At the hinge of a therapy machine an M8 threaded rod is screwed through a steel boss in a 5 mm thick arm and comes out of it. A hand lever works on the rod's other end. The outer end needs a part that finishes it off and locks it.

- The rod stands 4 mm out of the arm's face, and its end must not project.
- Around it the arm shows a 14 mm bore, filled to 0.2 mm below the face, and two filled 4 mm holes centred 11.5 mm from the rod's axis. All of these are to be covered.
- The arm's end is round, 34 mm across, about the same axis; stay inside it.
- The rod must not turn with the lever.
- Patients and staff brush past it, and it is wiped with disinfectant.
- 200 a year.

This is a round nut that doubles as a cover. The filled holes reach 13.5 mm from the axis, so a diameter of 28 mm hides them with 0.5 mm to spare and stays inside the arm's 34 mm end.

It is 4 mm thick, so the rod ends flush. The M8 thread runs right through, about three turns. Drawn up against the arm's face, the cap works as a lock nut, and thread locker keeps it there, as it has no flats for a spanner.

The outer edge has a 1.5 mm chamfer, because people brush past it. The inner edge is left square and sits flat on the arm.

It is turned, tapped and parted off from stainless 303 bar, which cuts cleanly and needs no coating against disinfectant.

The model, in CadQuery:

```python
"""Hinge cap."""

import cadquery as cq

CAP_D = 28
CAP_T = 4
CAP_EDGE = 1.5

result = (
    cq.Workplane("XY")
    .circle(CAP_D / 2)
    .extrude(CAP_T)
    .faces(">Z")
    .edges()
    .chamfer(CAP_EDGE)
    .faces(">Z")
    .workplane()
    .hole(8)
)
```
